An encoder with its own bearings rides on the tail of a servo motor's shaft. Something must stop its body from turning, yet let it follow the shaft. Heights are from the fixed seat's face, radii from the axis.

- Seat: two M3 screws opposite each other at radius 30.5; a raised rim starts at radius 34.9.
- Encoder: front face at height 4, with two M3 threads at radius 15.5, a quarter turn from the seat's screws. Beyond radius 19.25 its face steps back by 1.
- Its 17 mm hub turns in the middle and reaches down to height 2.5.
- Axial movement: 0.3 mm as the motor warms.
- The body must be adjustable by at least 3 degrees each way, then locked.
- About 110 °C.
- 3,000 a year.

The part has to be stiff in turning and soft along the axis, which a flat ring does when it is held at alternate quarters. It is laser-cut from 0.3 mm stainless 301 strip, and its two feet are then cranked down by 3.7 mm to the seat.

The ring is 48 mm outside and 40 mm inside. Two ears reach inward to the encoder's screws, and the feet lie across from them. That leaves four arcs, 4 mm wide and about 25 mm long. Taken as leaves held at both ends, they see 3 × 190,000 × 0.3 × 0.3 / 25² = 82 MPa at 0.3 mm of travel, which is low for spring steel. The step in the encoder's face gives the arcs room to move.

Each foot has a slot 7.5 mm long. An M3 screw can shift 2.25 mm either way in it, which at radius 30.5 is 4.2 degrees. The feet end at 34.2 mm, but they are 12 mm wide, and square corners would reach radius 34.7. That would clear the rim by less than 0.2 mm, which the scatter of the bends can use up. So the corners are rounded to 2 mm, which leaves 0.45 mm.

The model, in OpenSCAD:

```openscad
// Encoder spring. A ring with two ears on the encoder and, across from them, two cranked feet. Its four arcs are stiff against turning, and give 1 mm
// each way along the axis; it is a coupling, and presses on nothing. The slots in the feet trim the encoder's angle.

$fn = 192;
eps = 0.01;

CLEAR_3 = 3.4;
SPRING_T = 0.3;
SPRING_RISE = 4;
SPRING_W = 12;
SPRING_LEG = 25.7;
SPRING_TIP = 34.2;
SPRING_R = 1.2;
SPRING_CORNER = 2;
SPRING_RING = 48;
SPRING_HOLE = 40;
SPRING_EAR_W = 7;
SPRING_EAR_Y = 15.5;
SPRING_FOOT_X = 30.5;
SPRING_SLOT = 7.5;

function arc(centre, r, from, to, steps = 24) =
    [for (i = [0:steps]) let (a = from + (to - from) * i / steps) centre + r * [cos(a), sin(a)]];

// A slot along y, between the centres of its ends.
module slot(length, width) {
    hull()
        for (y = [-length / 2, length / 2])
            translate([0, y]) circle(d = width);
}

// The inside of the ring, less its two ears, with their holes.
module spring_window() {
    offset(r = 1) offset(delta = -1)
        difference() {
            circle(d = SPRING_HOLE);
            for (y = [-SPRING_EAR_Y - SPRING_EAR_W, SPRING_EAR_Y + SPRING_EAR_W])
                translate([0, y]) slot(2 * SPRING_EAR_W, SPRING_EAR_W);
        }
    for (y = [-SPRING_EAR_Y, SPRING_EAR_Y])
        translate([0, y]) circle(d = CLEAR_3);
}

// One cranked foot in side view, from within the ring's rim to the tip.
module foot_profile() {
    root = (SPRING_RING + SPRING_HOLE) / 4;
    outer = SPRING_R + SPRING_T;
    upper = [SPRING_LEG - SPRING_R - SPRING_T / 2, SPRING_RISE - outer];
    lower = [SPRING_LEG + SPRING_R + SPRING_T / 2, outer];
    polygon(concat(
        [[root, SPRING_RISE]],
        arc(upper, outer, 90, 0),
        arc(lower, SPRING_R, 180, 270),
        [[SPRING_TIP + eps, SPRING_T], [SPRING_TIP + eps, 0]],
        arc(lower, outer, 270, 180),
        arc(upper, SPRING_R, 0, 90),
        [[root, SPRING_RISE - SPRING_T]]
    ));
}

module feet() {
    intersection() {
        for (side = [0, 1])
            mirror([side, 0, 0])
                rotate([90, 0, 0])
                    linear_extrude(SPRING_W + 2 * eps, center = true) foot_profile();
        // the feet's corners keep clear of the seat's rim
        translate([0, 0, -eps])
            linear_extrude(SPRING_RISE + 2 * eps)
                offset(r = SPRING_CORNER) offset(delta = -SPRING_CORNER)
                    square([2 * SPRING_TIP, SPRING_W], center = true);
    }
}

difference() {
    union() {
        feet();
        translate([0, 0, SPRING_RISE - SPRING_T])
            cylinder(h = SPRING_T, d = SPRING_RING);
    }
    translate([0, 0, -eps])
        linear_extrude(SPRING_RISE + 2 * eps) {
            spring_window();
            for (x = [-SPRING_FOOT_X, SPRING_FOOT_X])
                translate([x, 0]) slot(SPRING_SLOT - CLEAR_3, CLEAR_3);
        }
}
```
